A transceiver's release handle has a thin steel crossbar that is unpleasant to pull with a fingertip. We want a comfortable finger piece on it, 50,000 a year, for indoor use at 0 to 70 °C.

Take the crossbar's underside as z 0 and its straight front edge as x 0, millimetres. The bar is 0.5 thick and 2.85 wide, from x 0 to 2.85. In the middle it bows back by 1.4: the bow starts 7 from the centre on each side and is full within 3.5. At both ends the strip bends upward, inside radius 0.5, into legs whose outsides are 19.5 apart. The transceiver's nose is 2.9 above z 0, and cable latches hang in front of it, so keep below z 2.

The finger pulls with up to 30 N, forward or down. The piece must never slide or turn on the bar.

The bar is bowed and has a leg at each end, so nothing can be slid onto it. The grip is moulded round it in PA6, which is tough enough for a thin skin. The bow and the bends then lock it in place without glue or clips.

It covers the bar by 0.6 above and below and 0.65 at the front and rear edges, so the wall is nearly even and cools evenly. The whole grip is 1.7 thick and reaches z 1.1, well below the nose.

Its outline follows the bar's bow. The ends wrap the bends and stand 0.6 outside the legs, for a width of 20.7, so the sheet's corners are covered. The lower edges, where the finger hooks in to pull forward, are rounded to 0.5. A downward pull bears on the top face, where square edges would be unpleasant at 30 N, so the upper edges are rounded to 0.5 as well. The legs leave through the top, where the mould closes on them. The upper round runs on round the ends, and still leaves a flat 0.1 wide outside each leg.

The part in FreeCAD (millimetres):

```python
"""Grip, moulded round the crossbar of the handle (the bail).
Here the bar's straight front edge lies at x = 1.3 and its underside at z = -2.9."""

import FreeCAD as App
import Part
from FreeCAD import Vector

WIDTH = 18.35
SIDE = WIDTH / 2
SHEET, BEND_R, GAP = 0.5, 0.5, 0.075
BAIL_SIDE = SIDE + GAP + SHEET
BAIL_X, LEG_END, BAIL_FOOT = 1.3, 4.15, -2.9
ARCH, ARCH_W, ARCH_MOUTH_W = 1.4, 7, 14  # the crossbar bows back in the middle
GRIP_WALL = 0.6
LIFT = GRIP_WALL - BAIL_FOOT


def both_sides(corners):
    """Corners on the +y side, followed by their mirror images."""
    return corners + [(x, -y) for x, y in reversed(corners)]


def bowed(x):
    """One edge of the bail's crossbar, on the +y side, from outside inward."""
    return [(x, ARCH_MOUTH_W / 2), (x + ARCH, ARCH_W / 2)]


def channel(side, back, x0, x1):
    """A U of sheet along x: its back's outside at z = back, its legs' outsides at y = +-side, ending at z = 0."""

    def block(half_width, bottom, radius):
        box = Part.makeBox(x1 - x0, 2 * half_width, -bottom, Vector(x0, -half_width, bottom))
        bends = [
            e
            for e in box.Edges
            if abs(e.CenterOfMass.z - bottom) < 1e-6 and abs(abs(e.CenterOfMass.y) - half_width) < 1e-6
        ]
        return box.makeFillet(radius, bends)

    return block(side, back, BEND_R + SHEET).cut(block(side - SHEET, back + SHEET, BEND_R))


def is_upright(edge):
    """Whether an edge of a crossbar runs along z."""
    return abs(edge.Vertexes[0].Z - edge.Vertexes[-1].Z) > 1e-6


def crossbar(margin, end, z, height):
    """The crossbar, wider by a margin, out to y = +-end, from z upward."""
    front, rear = BAIL_X - margin, LEG_END + margin
    corners = both_sides([(front, end), *bowed(front)]) + both_sides([(rear, end), *bowed(rear)])[::-1]
    outline = Part.makePolygon([Vector(x, y, z) for x, y in corners + corners[:1]])
    bar = Part.Face(outline).extrude(Vector(0, 0, height))

    def at_end(edge):
        return abs(abs(edge.CenterOfMass.y) - end) < 1e-6

    bar = bar.makeFillet(4, [e for e in bar.Edges if is_upright(e) and not at_end(e)])
    if margin:
        bar = bar.makeFillet(margin, [e for e in bar.Edges if is_upright(e) and at_end(e)])
    return bar


def make_bail():
    end = BAIL_SIDE - SHEET - BEND_R
    # the bowed crossbar takes the straight one's place
    straight = Part.makeBox(4 * LEG_END, 2 * end, SHEET, Vector(-2 * LEG_END, -end, BAIL_FOOT))
    return (
        channel(BAIL_SIDE, BAIL_FOOT, BAIL_X, LEG_END)
        .cut(straight)
        .fuse(crossbar(0, end, BAIL_FOOT, SHEET))
        .removeSplitter()
    )


grip = crossbar(GRIP_WALL + 0.05, BAIL_SIDE + GRIP_WALL, -LIFT, SHEET + 2 * GRIP_WALL)
# the finger bears on both top and bottom
grip = grip.makeFillet(0.5, [e for e in grip.Edges if not is_upright(e)])
grip = grip.cut(make_bail())

result = grip
Part.show(result)
```
